An 80 kg leaf-removing head hangs on a square post in front of a turning disc. A plate between disc and post carries it up and down. Two stiffeners are wanted for sideways loads, which reach full weight when the disc turns the head over; allow 2 g.

Datum: the disc's front face and its axis, head upright.

- Disc: 520 mm across; its bolts lie on a 496 mm circle.
- Post: 60 mm square, rear face 161 mm ahead, middle 188 mm left of the axis.
- Plate: 8 mm, upright, in line with the post's middle.
- The stiffeners lie flat, 130 mm above and below the axis. A valve block is bolted to the plate's left face, and five of its hoses pass through the plate and fill the space between the stiffeners.
- The head's centre of mass is 450 mm ahead of the disc.

Everything is steel and can be welded. Number: 40 a year.

Sideways, the 8 mm plate alone would bend like a leaf, so each rib is a broad flat triangle lying across it. Along the disc it is 334 mm long, from the plate to 150 mm beyond the axis, and stays inside the bolt circle. From there it tapers toward the post.

At the post's rear face 2 g gives 80 × 19.6 × 0.29 = 455 N·m, half for each rib. The rib is still 121 mm deep there, so 6 mm of S355 sees about 16 MPa. It is sized for stiffness.

The joint to the post matters more. If the rib ended at the rear face, it would have only 26 mm of weld. I let it reach round the corner and 53 mm along the post's side, so that two faces share the pull. Both ribs are laser-cut to one shape, and their cut edges are broken by 0.3 mm.

The model, in FreeCAD:

```python
"""Head rib. It reaches round the post, and is welded to two of its faces.

Front is -x and left is -y. The disc's front face lies at x = -31, its axis at y = 0, and the rib's underside on z = 0.
"""

import FreeCAD as App
import Part
from FreeCAD import Vector

EDGE_BREAK = 0.3  # on all the rib's cut edges, brushed by hand
RING_T = 15
DISC_T = 6
DISC_GAP = 10
DISC_X = -RING_T - DISC_GAP - DISC_T
POST = (-222, -188)
POST_TUBE = 60
WEB_T = 8


def brushed(piece, t, size):
    """A piece of sheet t thick, too large to tumble, with its cut edges broken by size."""
    edges = [e for e in piece.Edges if abs(e.CenterOfMass.z - t / 2) > t / 4]
    return piece.makeChamfer(size, edges)


POST_REAR = POST[0] + POST_TUBE / 2

root, flank, tip = POST[1] + WEB_T / 2, POST[1] + POST_TUBE / 2, POST_REAR - POST_TUBE + 7

corners = [
    (POST_REAR, root),
    (DISC_X, root),
    (DISC_X, 150),
    (DISC_X - 15, 150),
    (tip, flank + 18),
    (tip, flank),
    (POST_REAR, flank),
]
outline = Part.makePolygon([Vector(x, y, 0) for x, y in corners + corners[:1]])
plate = Part.Face(outline).extrude(Vector(0, 0, DISC_T))

rounded = Vector(tip, flank + 18, DISC_T / 2)
plate = plate.makeFillet(10, [e for e in plate.Edges if e.CenterOfMass.distanceToPoint(rounded) < 1e-3])

result = brushed(plate, DISC_T, EDGE_BREAK)
Part.show(result)
```
